Design the fixed body of a small linear stage, 500 a year, at most 90 mm square. From the middle of its underside, x along the travel: four M4 machine screws sit on a 70 mm square, with 4 mm dowels at (17.5, 35) and (-17.5, -35), and also a quarter turn on. Two rails, 75 long, 8.3 wide and 8 high, are centred at z 22.5, with backs at y ±17 and M4 threads at y ±20.5, x 0 and ±25. Between them a bracket 24 wide travels, reaching down to z 8. A drive bolts to the +x end by M4 at y ±22.5, z 5.5, and 2.5 mm dowels at y ±17.5, z 6.3. The carriage's walls pass at z 16; its far rail's screws, at y 31.5, are tightened from below at mid-travel. A 3 mm stop pin at (0, 36.9) takes 500 N at z 14.5. One stop screw, head 4.5, enters from below at x -26.7, y 37.6. A user may add a limit switch on the -y side, by M2.5 at x -3.5 and 13.5, z 5.3; its flag goes on the carriage.

The rails need two level seats and two straight shoulders, so I mill the body from aluminium plate and black anodise it. The seats lie at z 18.5. The shoulders rise 3 mm above them, enough to clamp each rail's back against. The rails are screwed from below, through counterbores 7 mm deep.

A channel 29 mm wide with its floor at z 7.5 leaves the bracket 0.5 mm below and 2.5 mm each side. The flanges are 10 mm thick: they hold the stop pin, sink the M4 heads and stay 6 mm under the carriage's walls.

Three 4 mm holes at y 31.5 let a key reach the far rail's screws. A notch 5.6 mm wide in the far edge passes the stop screw's head. The quarter-turn dowel holes are blind and only 3.5 mm deep, because one of them lies under a hole for the drive's dowels.

CAD program (FreeCAD, mm):

```python
"""Base. Origin: middle of the underside."""

import math
import FreeCAD as App
import Part
from FreeCAD import Vector

PITCH = {2: 0.4, 2.5: 0.45, 3: 0.5, 4: 0.7}  # metric coarse threads
CLEAR = {2: 2.4, 2.5: 2.9, 3: 3.4, 4: 4.5}  # clearance holes
CAP_HEAD = {2: 3.8, 2.5: 4.5, 3: 5.5, 4: 7}  # ISO 4762
HEAD_ROOM = {2: 4.2, 3: 6.35, 4: 7.938}  # counterbores
REAM_STOCK, REAM_PAST = 0.2, 0.6  # the drill before a reamer is so much thinner, and goes so much deeper
PRESS = 0.02  # a pressed pin's hole is reamed so much under its size
SIDE = 80
CORNER_R = 0.5
TRAVEL = 25
REACH = TRAVEL / 2 + 0.5  # from mid-travel to each hard stop
OFFSET = -10  # the carriage stands this far from mid-travel
MOUNT_M, MOUNT_SQUARE = 4, 70  # the same holes in base and carriage, so that stages stack
DOWEL_D, DOWEL_X = 4, 17.5
SWITCH_TAP, SWITCH_DEPTH, SWITCH_MOUTH = 2.5, 4, 3  # side holes for a limit switch and its flag
WAY_Y, WAY_Z = 26, 22.5  # the line of the rollers
RAIL_H = 8
RAIL_BACK = 9  # from the line of the rollers to a rail's back
RAIL_PITCH, RAIL_HOLE_Y = 25, 3.5
RAIL_TAP = 4
RAIL_XS = (-RAIL_PITCH, 0, RAIL_PITCH)
INNER_Y = WAY_Y - RAIL_BACK + RAIL_HOLE_Y  # screws of the inner rails
OUTER_Y = WAY_Y + RAIL_BACK - RAIL_HOLE_Y  # screws of the outer rails
FLANGE_T = 10
SEAT_Y, SEAT_Z = 25, WAY_Z - RAIL_H / 2
SHOULDER_Y, SHOULDER_Z = WAY_Y - RAIL_BACK, 21.5
CHANNEL_Y = 14.5
FLOOR_T = 7.5
MOUNT_BORE_H = 4.4
INNER_BORE_H = 7  # the inner rails are screwed from below
KEY_HOLE_D = 4  # reaches the far rail's screws when the preload is set
CROSS_DEPTH = 3.5  # dowel holes for a stage that is stacked crosswise
NOTCH_W = 5.6  # lets a stop screw through once the carriage is on
BASE_SWITCH_XS, BASE_SWITCH_Z = (-3.5, 13.5), 5.3
STOP_PIN_Y = 36.9
STOP_PIN_D = 3
STOP_TAP = 2.5
STOP_Y = 37.6
STOP_X = REACH + math.sqrt(((STOP_PIN_D + CAP_HEAD[STOP_TAP]) / 2) ** 2 - (STOP_Y - STOP_PIN_Y) ** 2)
EAR_TAP, EAR_SCREW_Y, EAR_SCREW_Z, EAR_DEPTH = 4, 22.5, 5.5, 9
PIN_D = 2.5
PIN_L = 8
PIN_Y = 17.5
PIN_Z = 6.3

DOWN = Vector(0, 0, -1)


def square(side):
    return [(a * side / 2, b * side / 2) for a, b in ((-1, -1), (1, -1), (1, 1), (-1, 1))]


def drilled_depth(depth, pitch):
    """A tapping hole goes on under its thread."""
    return depth + 1.6 * pitch


def stepped(d1, depth1, d2, depth2):
    """Two coaxial bores, from z = 0 down."""
    wide = Part.makeCylinder(d1 / 2, depth1, Vector(0, 0, 0), DOWN)
    narrow = Part.makeCylinder(d2 / 2, depth2, Vector(0, 0, 0), DOWN)
    return wide.fuse(narrow)


def tapped(d, depth, pitch=None):
    """What a blind tapped hole takes away, from z = 0 down."""
    pitch = pitch or PITCH[d]
    return stepped(d, depth, d - pitch, drilled_depth(depth, pitch))


def reamed(d, depth):
    """What a blind reamed hole takes away: its drill goes a little deeper."""
    return stepped(d, depth, round(d - REAM_STOCK, 1), depth + REAM_PAST)


def facing(origin, outward):
    """The place of a feature or screw on a face that looks that way."""
    return App.Placement(Vector(*origin), App.Rotation(Vector(0, 0, 1), Vector(*outward)))


def placed(shape, place):
    return shape.transformed(place.toMatrix())


MOUNT_HOLES = square(MOUNT_SQUARE)
INNER_HOLES = [(x, s * INNER_Y) for s in (-1, 1) for x in RAIL_XS[::-s]]
KEY_HOLES = [(x, OUTER_Y) for x in RAIL_XS]
DOWELS = [(s * DOWEL_X, s * MOUNT_SQUARE / 2) for s in (-1, 1)]  # in carriage and base alike
CROSS_DOWELS = [(y, -x) for x, y in DOWELS]  # the same, a quarter turn on
NOTCH_X = OFFSET - STOP_X
EAR_HOLES = [(s * EAR_SCREW_Y, EAR_SCREW_Z) for s in (-1, 1)]
PIN_HOLES = [(s * PIN_Y, PIN_Z) for s in (-1, 1)]
PIN_DEPTH = PIN_L / 2 + 0.5

half = [(CHANNEL_Y, FLOOR_T), (CHANNEL_Y, SHOULDER_Z), (SHOULDER_Y, SHOULDER_Z), (SHOULDER_Y, SEAT_Z), (SEAT_Y, SEAT_Z), (SEAT_Y, FLANGE_T), (SIDE / 2, FLANGE_T), (SIDE / 2, 0)]
outline = half[::-1] + [(-y, z) for y, z in half]
points = [Vector(-SIDE / 2, y, z) for y, z in outline]
base = Part.Face(Part.makePolygon(points + points[:1])).extrude(Vector(SIDE, 0, 0))

corners = []
for e in base.Edges:
    box = e.BoundBox
    if box.ZLength > 1 and box.XLength < 0.01 and box.YLength < 0.01 and abs(e.CenterOfMass.y) > SEAT_Y + 1:
        corners.append(e)
base = base.makeFillet(CORNER_R, corners)

cuts = []
mount_hole = stepped(HEAD_ROOM[MOUNT_M], MOUNT_BORE_H, CLEAR[MOUNT_M], FLANGE_T)
for x, y in MOUNT_HOLES:
    cuts.append(mount_hole.translated(Vector(x, y, FLANGE_T)))
inner_hole = stepped(HEAD_ROOM[RAIL_TAP], INNER_BORE_H, CLEAR[RAIL_TAP], SEAT_Z)
for x, y in INNER_HOLES:
    cuts.append(placed(inner_hole, facing((x, y, 0), (0, 0, -1))))
for places, d in ((DOWELS, DOWEL_D), (KEY_HOLES, KEY_HOLE_D), ([(0, STOP_PIN_Y)], STOP_PIN_D - PRESS)):
    for x, y in places:
        cuts.append(Part.makeCylinder(d / 2, FLANGE_T, Vector(x, y, 0)))
for x, y in CROSS_DOWELS:
    cuts.append(placed(reamed(DOWEL_D, CROSS_DEPTH), facing((x, y, 0), (0, 0, -1))))

# the notch is round inside and open at the edge of the flange
left, right = NOTCH_X - NOTCH_W / 2, NOTCH_X + NOTCH_W / 2
a, b = Vector(left, STOP_Y, 0), Vector(right, STOP_Y, 0)
c, d = Vector(right, STOP_Y + NOTCH_W, 0), Vector(left, STOP_Y + NOTCH_W, 0)
notch = Part.Wire([
    Part.Arc(a, Vector(NOTCH_X, STOP_Y - NOTCH_W / 2, 0), b).toShape(),
    Part.LineSegment(b, c).toShape(),
    Part.LineSegment(c, d).toShape(),
    Part.LineSegment(d, a).toShape(),
])
cuts.append(Part.Face(notch).extrude(Vector(0, 0, FLANGE_T)))

for y, z in PIN_HOLES:
    cuts.append(placed(reamed(PIN_D - PRESS, PIN_DEPTH), facing((SIDE / 2, y, z), (1, 0, 0))))
for y, z in EAR_HOLES:
    cuts.append(placed(tapped(EAR_TAP, EAR_DEPTH), facing((SIDE / 2, y, z), (1, 0, 0))))
mouth = Part.makeCone(SWITCH_MOUTH / 2, 0, SWITCH_MOUTH / 2, Vector(0, 0, 0), DOWN)  # 90 degrees
for x in BASE_SWITCH_XS:
    place = facing((x, -SIDE / 2, BASE_SWITCH_Z), (0, -1, 0))
    cuts.append(placed(tapped(SWITCH_TAP, SWITCH_DEPTH), place))
    cuts.append(placed(mouth, place))

for tool in cuts:
    base = base.cut(tool)

result = base.removeSplitter()
Part.show(result)
```
